The rear length of a hollow drive shaft in a robot's elbow. It takes torque from a gear and hands it to a coupling, while a 12 mm shaft turns freely inside it.

Take the gear's screws as zero and count towards the wrist.
- Gear: 20 mm bore; two M4 dog-point screws at 0, a right angle apart, with 2.4 mm tips. Behind the shaft, a bearing face stands at −11.
- Ball bearings with 20 mm bore: 6 to 13, and 174.5 to 181.5.
- Lip seal for 20 mm: 90 to 97. It sits in another gear that turns at up to 3,000 rpm, and goes on over the shaft's rear end.
- Coupling: pressed on from 187.5 to a shoulder at 207.5, bore 19.95 mm.

Peak torque is 5.7 Nm and top speed 4,670 rpm, in splashed gear oil. Quantity: 300 a year.

A seal lip rubs on this tube for its whole life, so the outside has to be hard and smooth. Surface-hardened hollow shaft, ground to h6, comes with that surface and also suits the bearings. It is sawn to 217.5 mm.

The tube is 20 mm outside with a 3 mm wall. Its 14 mm bore leaves 1 mm round the inner shaft. Torque hardly loads it: 5,700 × 10 / 11,936 = 5 MPa.

Two 2.5 mm holes, 10 mm from the rear end, take the screws' tips, so the gear is held positively. They are drilled in a jig with carbide, because the skin is hard.

The rear end has a cone 1.2 mm deep and 3.3 mm long, which opens the seal's lip as it slides on. The drilled holes lie in the lip's way, so a thin fitting sleeve covers them during assembly. The coupling end needs only a 0.5 mm chamfer for the press fit.

The part in CadQuery (millimetres):

```python
"""Outer shaft tail. z points towards the wrist, and the gear's screws, the brief's zero, lie at z = -790."""

import cadquery as cq

FOREARM = 624
WAVE_32_DEPTH, WAVE_32_OUT_Z, WAVE_32_IN_L = 32.5, 25, 7  # axis 4
GEAR_Z = -24
REDUCER_SEAT = GEAR_Z + 3 - WAVE_32_IN_L - WAVE_32_DEPTH
REDUCER_OUTPUT = REDUCER_SEAT - WAVE_32_OUT_Z
LID_Z = -80

BOSS_Z = -160
HUB_Z = LID_Z - REDUCER_OUTPUT
OUTER_D = 20
TAIL_WALL = 3
WHEEL5_Z = BOSS_Z - 22
SPRING_H = 6
COUPLING_GRIP = 20
COUPLING_Z = HUB_Z + 10 + SPRING_H - FOREARM
OUTER_TAIL = (WHEEL5_Z + 6 - FOREARM, COUPLING_Z + COUPLING_GRIP)
END_CHAMFER, TAIL_CONE = (0.5, 0.5), (1.2, 3.3)  # deep and long; the cone leads into a lip seal, DIN 3760


def dog_point_hole(z, angle):
    return (
        cq.Workplane("YZ", origin=(0, 0, z))
        .circle(2.5 / 2)
        .extrude(OUTER_D / 2)
        .rotate((0, 0, 0), (0, 0, 1), angle)
    )


def chamfered_bar(z0, z1, d, wall, ends=(END_CHAMFER, END_CHAMFER)):
    r, (rear, front) = d / 2, ends
    return (
        cq.Workplane("XZ")
        .polyline([
            (r - wall, z0),
            (r - rear[0], z0),
            (r, z0 + rear[1]),
            (r, z1 - front[1]),
            (r - front[0], z1),
            (r - wall, z1),
        ])
        .close()
        .revolve(360, (0, 0), (0, 1))
    )


def make_outer_shaft_tail():
    tail = chamfered_bar(*OUTER_TAIL, OUTER_D, TAIL_WALL, (TAIL_CONE, END_CHAMFER))
    for angle in (0, 90):
        tail = tail.cut(dog_point_hole(WHEEL5_Z + 16 - FOREARM, angle))
    return tail


result = make_outer_shaft_tail()
```
